The return wheel of a small robot's track needs a visible face that looks like a tank's bolted wheel disc. It also takes the axle screw's head. Datum: z = 0 lies 14 mm outside the robot's side face, z outward.

- Wheel behind it: a 10.4 mm seat, chamfered by 0.4 mm at its mouth, from z = 30.5 in to 27.5, narrowing to 10.2 mm at a floor at z = 21.8. Its front slopes from z = 30.5 at radius 8.5 to z = 29.2 at radius 21.5, inside a recess of radius 22.
- Axle: a fixed M4 screw. Its head, 7 mm across and 4 mm high, has its underside at z = 23.2. A 3 mm hex key must reach it.
- The face turns with the wheel while the screw stands still.
- It is fitted with hand tools, and must not drop out.
- 6,000 a year.

A dished disc with a deep cup in its middle meets both jobs, the look and the screw's head. It is an ABS moulding that parts at the disc's rim, where the wheel's recess hides the line and gives 0.5 mm of room for the gate.

The cup tapers from 10.3 mm at its mouth to 9.9 mm at its end, which stands on the wheel's floor. Eight ribs near its mouth reach 10.6 mm and crush by 0.1 mm a side over 2.6 mm, behind the chamfer that leads them in. The screw's head sits inside the cup, in front of a 1.2 mm floor, so the face cannot leave even if the press fit relaxes. The head has 0.2 mm of end play there and 0.5 mm all round in an 8 mm bore, so it does not brake the wheel.

The disc is 1.2 mm thick and follows the slope behind it, so it is supported when knocked. Six small hexagons round the bore give the bolted look.

The model, in CadQuery:

```python
"""Idler face. The grey wheel disc: its cup is pressed into the wheel, and the axle's head keeps it in."""

from math import radians, tan
import cadquery as cq

DRAFT, BLEND = 1, 0.5  # degrees on moulded walls, and twice the radius of the cup's inside corners
CHAMFER = 0.4
TRACK_INNER = 52.5
HORNS = (10.9, 23.8)
HORN_T = 1.6
IDLER_X = 52
AXLE_BORE = 4.2
HORN_PLAY = 0.7
WHEEL_W = 4
WEB_T = 1.2
WHEEL_Z = TRACK_INNER + HORNS[1] + HORN_T / 2 + HORN_PLAY - IDLER_X
FACE_Z = WHEEL_Z + WHEEL_W - WEB_T / 2
FACE_R, FACE_RISE, FACE_HUB_R, FACE_BORE = 21.5, 1.3, 8.5, 8
BOLTS, BOLT_R, BOLT_D, BOLT_H = 6, 6.4, 1.6, 0.7
CUP_D, HEAD_Z = 10.4, 23
CUP_SEAT_L = 3
PRESS, CRUSH_RIBS, CRUSH_RIB_D, RIB_ROOT_PLAY = 0.2, 8, 0.8, 0.1  # only the cup's ribs are tight


def lean(length):
    """What a wall of this length loses to draft."""
    return length * tan(radians(DRAFT))


def turned(*points):
    """Revolves an outline of (r, z) about z. A third number rounds that corner."""
    corners = [point[:2] for point in points]
    outline = cq.Sketch().polygon(corners + corners[:1])
    for r, z, radius in [point for point in points if len(point) == 3]:
        outline = outline.reset().vertices(cq.selectors.NearestToPointSelector((r, z, 0))).fillet(radius).reset()
    return cq.Workplane("XZ").placeSketch(outline).revolve(360, (0, 0, 0), (0, 1, 0))


def crush_ribs(bore, z0, z1):
    """Round ribs that a bore of this size flattens."""
    return (
        cq.Workplane("XY", origin=(0, 0, z0))
        .polarArray((bore + PRESS - CRUSH_RIB_D) / 2, 0, 360, CRUSH_RIBS)
        .circle(CRUSH_RIB_D / 2)
        .extrude(z1 - z0)
    )


seat, cup_r, hub = HEAD_Z - WEB_T, (CUP_D - RIB_ROOT_PLAY) / 2, FACE_Z + FACE_RISE
top = hub + WEB_T + 0.3
mouth_r = FACE_BORE / 2 + lean(top - HEAD_Z)
face = turned(
    (AXLE_BORE / 2, seat), (cup_r - CHAMFER / 2, seat), (cup_r, hub, BLEND / 2), (FACE_HUB_R, hub), (FACE_R, FACE_Z), (FACE_R, FACE_Z + WEB_T),
    (FACE_HUB_R, hub + WEB_T), (FACE_HUB_R, top), (mouth_r + CHAMFER, top), (mouth_r, top - CHAMFER), (FACE_BORE / 2, HEAD_Z, BLEND / 2), (AXLE_BORE / 2, HEAD_Z),
)
face = face.union(crush_ribs(CUP_D, hub - CUP_SEAT_L, hub))
bolts = (
    cq.Workplane("XY", origin=(0, 0, top))
    .polarArray(BOLT_R, 0, 360, BOLTS)
    .polygon(6, BOLT_D)
    .extrude(BOLT_H)
)

result = face.union(bolts)
```
